- Joins an upright tray frame to the steel deck of a delivery robot, one at the front and one at the rear.
- Datum: centre plane x 0; y outward from the robot's centre, in mm.
- Two steel tubes, 25 × 25 with 2 mm walls, are welded on top. They stand at x ±60, from y 214 to 239.
- The deck below has M6 nuts at (±25, 229) and (±72, 190), screwed from above with 10 mm heads.
- The body's skin passes outside at y 250 in the middle and 245 at x ±86.
- Loads, each taken by one frame: a 65 N level push, 842 mm above the foot, so 55 N m about the x axis; and, the worst, 150 N on the stop button of the rear frame, at y 256 and 659 mm above the foot. That one pushes inward and down at 45°, so 62 N m about the foot's inner edge.
- Indoors, under covers.
- 3,000 a year.

The foot must turn up to 62 N m into screw pull without bending. When the 55 N m push tips it about its outer edge, the inner pair of screws takes about 490 N each. That pair sits 24 mm from the tube's face. Over some 50 mm of plate width, 490 × 24 / 208 mm³ gives 57 MPa at 5 mm thickness, about a quarter of what S235 bears. A blow on the stop button tips the foot about its inner edge instead. The outer pair then takes about 580 N each, and the inner edge, 36 mm from the tubes, presses on the deck with some 1,530 N. Less the inner pair's pull, that bends the plate with 49 N m, half of it at each tube. Over the same 50 mm of width there, 24,500 N mm / 208 mm³ gives 118 MPa, half of what S235 bears.

The material follows from the tubes: plain weldable steel, laser cut flat and powder coated with the finished frame. The outline is 172 × 64.5 mm with 6 mm corners. It leaves 3.5 mm outside the tubes for a fillet weld and still clears the skin. The holes are 6.6 mm, enough play for a frame that has pulled slightly in welding. Being symmetrical, the plate serves front and rear.

The part in build123d (millimetres):

```python
"""Frame foot."""

import math
from build123d import *

SIDES = (1, -1)
M6_CLEAR = 6.6
TUBE = 25
TUBE_Y = 214
FOOT_T = 5
FOOT_SCREWS = [(s * x, y) for s in SIDES for x, y in ((25, 229), (72, 190))]


def contour(points, inset=0):
    """A closed outline through (u, v) or (u, v, corner radius), moved inward by inset."""
    spots = [Vector(p[0], p[1]) for p in points]
    hand = math.copysign(1, sum(a.cross(b).Z for a, b in zip(spots, spots[1:] + spots[:1])))
    corners = []
    for k, p in enumerate(spots):
        a, b = (p - spots[k - 1]).normalized(), (spots[(k + 1) % len(spots)] - p).normalized()
        turn = math.atan2(a.cross(b).Z, a.dot(b))
        tip = p + Vector(-a.Y - b.Y, a.X + b.X) * (hand * inset / (1 + a.dot(b)))
        r = max(points[k][2] - inset * math.copysign(1, turn * hand), 0.3) if len(points[k]) > 2 else 0
        leg = r * math.tan(abs(turn) / 2)
        corners.append((tip - a * leg, tip + (b - a).normalized() * (r / math.cos(turn / 2) - r) if r else None, tip + b * leg))
    edges = []
    for (start, mid, end), after in zip(corners, corners[1:] + corners[:1]):
        if mid is not None:
            edges.append(Edge.make_three_point_arc(start, mid, end))
        if (after[0] - end).length > 1e-6:
            edges.append(Edge.make_line(end, after[0]))
    return Wire(edges)


def mirrored(half):
    """The whole of an outline that is given for u > 0."""
    return [*half, *[(-p[0], *p[1:]) for p in reversed(half)]]


UP = Vector(0, 0, 1)
outline = Face(contour(mirrored([(86, 178, 6), (86, TUBE_Y + TUBE + 3.5, 6)])))
thickness = FOOT_T
holes = {M6_CLEAR: FOOT_SCREWS}
windows = ()

with BuildPart() as part:
    with BuildSketch():
        add(outline)
        for d, spots in holes.items():
            with Locations(*spots):
                Circle(d / 2, mode=Mode.SUBTRACT)
        for window in windows:
            add(Face(contour(window)), mode=Mode.SUBTRACT)
    extrude(amount=thickness, dir=UP)

result = part.part
```
